- Visible band between the belt and the torso of a standing figure. The torso, about 2 kg, rests on it.
- Datum: top of the belt, on the figure's axis. All ovals are given as half axes.
- Belt below: outside 143 x 126 mm, drawn in to 141.5 x 124.5 over its top 2 mm, with a groove in its top of 139.5 x 122.5 outside, 5 wide and 3.5 deep. Inside that groove stand only the belt's six screw lugs.
- Torso above, at 20 mm height: outside 146 x 128 mm, with a groove of 141.5 x 123.5 outside, 4 wide and 3.5 deep.
- A 3 mm metal plate, 136 x 118 mm, lies inside with its top at 20 mm. Six M5 screws on a 220 mm circle, every 60° from the x axis, pull it down to threads in the belt.
- When someone leans on the figure, the plate pushes sideways with up to 300 N.
- One needed, indoors.

The ring has to line up two oval shells and pass the screws' clamping force from plate to belt. One piece a year and an oval that widens upward make it a nylon powder print, laid flat.

A 3 x 3 mm lip runs round both faces. Each has 0.5 mm of play to the outer side of its groove, enough for large prints that vary a little, and stops 0.5 mm short of the groove's floor, so the flat faces bear and not the lips.

The wall is about 9 mm thick, which gives the torso a broad seat. Six lugs, 15 mm wide, run inward to the screws. They end 17 mm up, so the 3 mm plate lies on them flush with the ring's top, and the clamping force goes straight down through solid plastic. Their 6.2 mm holes leave the M5 screws room to find the belt's threads.

The model, in build123d:

```python
"""Waist ring. Heights are from the floor: the top of the belt lies at z = 947."""

import functools
import math
from itertools import accumulate
from build123d import *

WAIST = ((878, 138, 122), (947, 143, 126), (967, 146, 128))
TORSO = ((967, 146, 128, 2), (1033, 160, 128, 2.3), (1115, 183, 127, 2.7), (1184, 197, 122, 3), (1230, 200, 112, 3.2),
         (1270, 194, 94, 3.5), (1294, 182, 74, 4), (1306, 168, 58, 4.5))
RING_Z = WAIST[1][0]
TORSO_Z = TORSO[0][0]
M5_HOLE = 6.2
BOSS_D = 15
BELT_WALL, RING_WALL, LIP = 4, 8, 3
WAIST_BOLT_R, WAIST_ANGLES = 110, [60 * k for k in range(6)]
AL_T = 3  # thickness of the metal plate
WAIST_PLATE_Z = TORSO_Z - AL_T


def between(rows, z):
    """The row at height z, on a curve through the given rows that never overshoots them."""
    rates = [[(v - u) / (b[0] - a[0]) for u, v in zip(a, b)] for a, b in zip(rows, rows[1:])]
    slopes = [rates[0], *([2 * p * q / (p + q) if p * q > 0 else 0 for p, q in zip(a, b)] for a, b in zip(rates, rates[1:])), rates[-1]]
    k = min(max(sum(row[0] <= z for row in rows) - 1, 0), len(rows) - 2)
    h = rows[k + 1][0] - rows[k][0]
    t = min(max((z - rows[k][0]) / h, 0), 1)
    past = z - rows[k][0] - t * h
    return [(1 + 2 * t) * (1 - t) ** 2 * a + t * (1 - t) ** 2 * h * p + t * t * (3 - 2 * t) * b + t * t * (t - 1) * h * q + past * (b - a) / h
            for a, b, p, q in zip(rows[k], rows[k + 1], slopes[k], slopes[k + 1])]


def row_at(rows, z, inset=0):
    """The same, so far under the skin."""
    (_, a, b, *rest), low, high = between(rows, z), between(rows, z - 1), between(rows, z + 1)
    return [z, a - inset * math.hypot(1, (high[1] - low[1]) / 2), b - inset * math.hypot(1, (high[2] - low[2]) / 2), *rest]


def oval(z, a, b, n=2, x=0, y=0):
    turns = [math.tau * (k / 32 + 0.25) for k in range(32)]
    full = [(abs(math.cos(t)) ** n + abs(math.sin(t)) ** n) ** (-1 / n) for t in turns]
    points = [Vector(x + a * r * math.cos(t), y + b * r * math.sin(t), z) for t, r in zip(turns, full)]
    return Wire([Edge.make_spline(points, periodic=True, parameters=list(range(33)))])


def spaced(rows, z0, z1, inset, count):
    """Rows at even steps along the skin."""
    fine = [row_at(rows, z0 + (z1 - z0) * k / 400, inset) for k in range(401)]
    run = [0, *accumulate(math.dist(p[:3], q[:3]) for p, q in zip(fine, fine[1:]))]
    return [fine[min(range(401), key=lambda i: abs(run[i] - run[-1] * k / (count - 1)))] for k in range(count)]


@functools.cache
def body(rows, z0, z1, inset=0, count=2):
    """The solid under the skin between two heights."""
    return Solid.make_loft([oval(*row) for row in spaced(rows, z0, z1, inset, count)])


def around(radius, angles):
    """Points on a circle, or on an ellipse of two radii."""
    a, b = radius if isinstance(radius, tuple) else (radius, radius)
    return [(a * math.cos(math.radians(t)), b * math.sin(math.radians(t))) for t in angles]


def level(z):
    return Plane.XY.offset(z)


def rod(plane, points, d, length):
    """Round bosses or holes from a plane along its z (back from it, if the length is negative)."""
    return [Solid.make_cylinder(d / 2, abs(length), Plane(plane.from_local_coords((*p, min(length, 0))), plane.x_dir, plane.z_dir)) for p in points]


def lugs(radius, angles, width):
    """Lugs that run outward from a bolt circle into the wall."""
    with BuildSketch() as sketch:
        for (x, y), angle in zip(around(radius, angles), angles):
            with Locations(Location((x, y), angle)):
                Circle(width / 2)
                Rectangle(60, width, align=(Align.MIN, Align.CENTER))
    return sketch.sketch


def band(z0, z1, size, width):
    """An elliptic lip or groove, by its outer radii."""
    with BuildPart() as part:
        with BuildSketch(level(z0)):
            Ellipse(*size)
            Ellipse(size[0] - width, size[1] - width, mode=Mode.SUBTRACT)
        extrude(amount=z1 - z0)
    return part.part


def waist_lip(z, inset):
    return [r - inset for r in between(WAIST, z)[1:]]


with BuildPart() as room:
    add(body(WAIST, RING_Z - 1, TORSO_Z + 1, RING_WALL + 1))
    with BuildSketch(level(RING_Z)):
        add(lugs(WAIST_BOLT_R, WAIST_ANGLES, BOSS_D))
    extrude(amount=WAIST_PLATE_Z - RING_Z, mode=Mode.SUBTRACT)
with BuildPart() as part:
    add(body(WAIST, RING_Z, TORSO_Z))
    add(room.part, mode=Mode.SUBTRACT)
    add(band(RING_Z - LIP, RING_Z, waist_lip(RING_Z, BELT_WALL), LIP))
    add(band(TORSO_Z, TORSO_Z + LIP, waist_lip(TORSO_Z, RING_WALL - LIP), LIP))
    add(rod(level(RING_Z), around(WAIST_BOLT_R, WAIST_ANGLES), M5_HOLE, TORSO_Z - RING_Z), mode=Mode.SUBTRACT)

result = part.part
```
